- Body of a drone's tilting camera; it holds the sensor and sheds its 1 W.
- Datum: where the tilt axis (x) crosses the lens axis; y aft, z up.
- Motor hub at +x: 5 mm across, flat 1.9 mm above its axis when the camera is level, end face at x 12.9, M1.6 thread; 12 mN m peak.
- Hollow pivot at -x, bonded in: 6.29 mm spigot, 2 mm long, shoulder 6.87 mm across at x -14.1.
- Fork cheeks at x ±14.6; the fork's band crosses at y 16.3.
- Sensor board 20.6 x 18 mm, back face at y 6.2, bonded to the housing. Behind it goes a thermal pad, 16 x 10 x 4 mm, 3 W/mK, to be squeezed by about a tenth.
- A front cover is bonded on at y -8.2, outline 26.6 x 22.4 mm.
- Tilt: 22° up, 100° down. A rib on the -x cheek, straight behind the axis, radius 7.5 to 9.6 mm, ±6.3°, reaching in to x -13.6, ends the travel.
- Outdoors; 60,000 a year.

The sensor's heat decides the material. Through the pad, squeezed to 3.6 mm, 1 W costs 0.0036 / (3 x 160e-6) = 7.5 K; the housing must then spread it over its whole surface. Aluminium A380 does so, and die casting gives 1.2 mm walls in quantity.

The shell is open in front and tapers toward the back, with more draft inside than outside. The back wall's inner face at y 9.8 squeezes the pad. Two lands, above and below, stop the sensor board at y 6.2.

On each side a 10 mm boss reaches x ±14.1, 0.5 mm from the cheek. One has a flatted socket 1.2 mm deep, which passes on the motor's torque, and a 1.8 mm screw hole. The other is bored to 6.35 mm for the pivot. The bore's chamfer is only 0.1 mm: its mouth is 6.55 mm, and the pivot's 6.87 mm shoulder seats on a ring 0.16 mm wide. A 0.3 mm chamfer would open to 6.95 mm, and the shoulder would sink 0.04 mm into it and find no flat seat.

Two 2.4 mm lugs at 8.4 mm radius, 38° above and 116° below straight aft, meet the cheek's rib 1.5° past each end of the tilt.

The model, in build123d:

```python
"""Camera housing. Aluminium, so that it sheds the sensor's heat. cast: as it is before its holes are drilled and reamed."""

import math
from build123d import *

SIDES = (1, -1)
DRAFT = 1.0
SHELL = 1.2
TILT = (-100, 22)
STOP_R, STOP_D, STOP_ANGLE, OVERRUN = 8.4, 2.4, 6.3, 1.5  # tilt stop: the camera's two lugs, half the cheek's rib, degrees past the range
CAMERA_HALF, CAMERA_HIGH, CAMERA_Y = 13.3, 11.2, (-12.6, -8.2, 8.4, 11)
CREST = (6.5, 0.5, 3)
SENSOR_Y = 5.2
PIVOT_D = 6.35
CHEEK_X = (14.6, 19, 21.8)
HUB_D = 5
HUB_FLAT = 1.9
HUB_Z = 6.1
HUB_SOCKET = 1.2
SEAT_CHAMFER = 0.1  # of the pivot's bore; small, so that the pivot's shoulder finds a flat seat


def lean(height, degrees=DRAFT):
    return abs(height) * math.tan(math.radians(degrees))


def polar(radius, degrees):
    return radius * math.cos(math.radians(degrees)), radius * math.sin(math.radians(degrees))


def rod(a, b, d, d_end=None):
    """A round bar or cone from point a to point b."""
    way = Vector(b) - Vector(a)
    plane = Plane(Vector(a), z_dir=way)
    return Solid.make_cylinder(d / 2, way.length, plane) if d_end in (None, d) else Solid.make_cone(d / 2, d_end / 2, way.length, plane)


def frame(x0, x1, y0, y1, z, r=0.0):
    """A level rectangle with corners of radius r."""
    (x0, x1), (y0, y1) = sorted((x0, x1)), sorted((y0, y1))
    face = Face(Wire.make_polygon([(x0, y0, z), (x1, y0, z), (x1, y1, z), (x0, y1, z)]))
    return (face.fillet_2d(r, face.vertices()) if r else face).outer_wire()


def rib(x0, x1, y0, y1, tip, root, r=0.0, draft=DRAFT):
    """An upright block, rib or pocket, of these sizes at its tip and wider at its root."""
    (x0, x1), (y0, y1), more = sorted((x0, x1)), sorted((y0, y1)), lean(root - tip, draft)
    return Solid.make_loft([frame(x0, x1, y0, y1, tip, r), frame(x0 - more, x1 + more, y0 - more, y1 + more, root, r and r + more)], True)


def skin(*outlines):
    """A ruled solid through outlines, each a list of corners."""
    return Solid.make_loft([Wire.make_polygon(corners) for corners in outlines], True)


TILT_HUB_X = CHEEK_X[1] - HUB_Z


def along_y(half_x, half_z, r, y):
    """A rounded oblong across the line of sight."""
    return Plane((0, y, 0), (1, 0, 0), (0, -1, 0)) * frame(-half_x, half_x, -half_z, half_z, 0, r)


def hub_socket(at, way, flat):
    """The blind, flatted seat of a gimbal motor's hub: its floor at this point, open along way."""
    place = Plane(at, flat, way)
    seat = rod((0, 0, 0), (0, 0, HUB_SOCKET + 0.5), HUB_D + 0.04, HUB_D + 0.2) & rib(-4, HUB_FLAT + 0.02, -4, 4, 0, 2, draft=3)
    return place * seat.solid()


def camera_shape(wall=0.0):
    """The housing, open toward the front. Its inside has more draft than its outside."""
    _, seam, corner, back = CAMERA_Y
    taper = 0.4 + wall / 4
    rows = [(CAMERA_HALF - wall, CAMERA_HIGH - wall, 4.4 - wall, seam - wall), (CAMERA_HALF - taper - wall, CAMERA_HIGH - taper - wall, 4.4 - wall, corner - 0.4 * wall),
            (CAMERA_HALF - 2 - wall / 2, CAMERA_HIGH - 3 - wall / 2, 3.4 - wall, back - wall)]
    return Solid.make_loft([along_y(*row) for row in rows], True)


def crest(y):
    """The raised facet on top of the camera, from the seam to where it runs out at y."""
    half, high, _ = CREST
    section = lambda at, wide, top: [(-wide - 2.2, at, top - 1), (wide + 2.2, at, top - 1), (wide, at, top), (-wide, at, top)]
    return skin(section(CAMERA_Y[1], half, CAMERA_HIGH + high), section(y, half - 1.2, CAMERA_HIGH - 0.3))


def stop_lugs():
    """Two lugs on the camera's right side, which meet the rib in the cheek just past each end of the tilt."""
    beside = STOP_ANGLE + math.degrees(math.asin(STOP_D / 2 / STOP_R)) + OVERRUN
    places = polar(STOP_R, TILT[0] - beside), polar(STOP_R, TILT[1] + beside)
    return [rod((0.2 - CHEEK_X[0], y, z), (1.1 - CAMERA_HALF, y, z), STOP_D) for y, z in places]


cast = False

side = TILT_HUB_X + HUB_SOCKET
with BuildPart() as housing:
    add([camera_shape(), crest(CREST[2]), *stop_lugs()])
    add([rod((s * 12, 0, 0), (s * side, 0, 0), 10, 9.8) for s in SIDES])
    add(camera_shape(SHELL), mode=Mode.SUBTRACT)
    # lands for the sensor board, and the seats of the tilt motor's hub and of the hollow pivot
    for s in SIDES:
        land = [[(x, y, s * z) for x, z in ((-half, low), (half, low), (half, 12), (-half, 12))] for y, half, low in ((SENSOR_Y + 1, 4, 7.6), (CAMERA_Y[3], 4.3, 7.3))]
        add(skin(*land) & camera_shape(SHELL / 2))
    add(hub_socket((TILT_HUB_X, 0, 0), (1, 0, 0), (0, 0, 1)), mode=Mode.SUBTRACT)
    if not cast:
        add([rod((10, 0, 0), (15, 0, 0), 1.8), rod((-10, 0, 0), (-15, 0, 0), PIVOT_D), rod((SEAT_CHAMFER - side, 0, 0), (-side - 0.1, 0, 0), PIVOT_D, PIVOT_D + 2 * SEAT_CHAMFER + 0.2)], mode=Mode.SUBTRACT)

result = housing.part
```
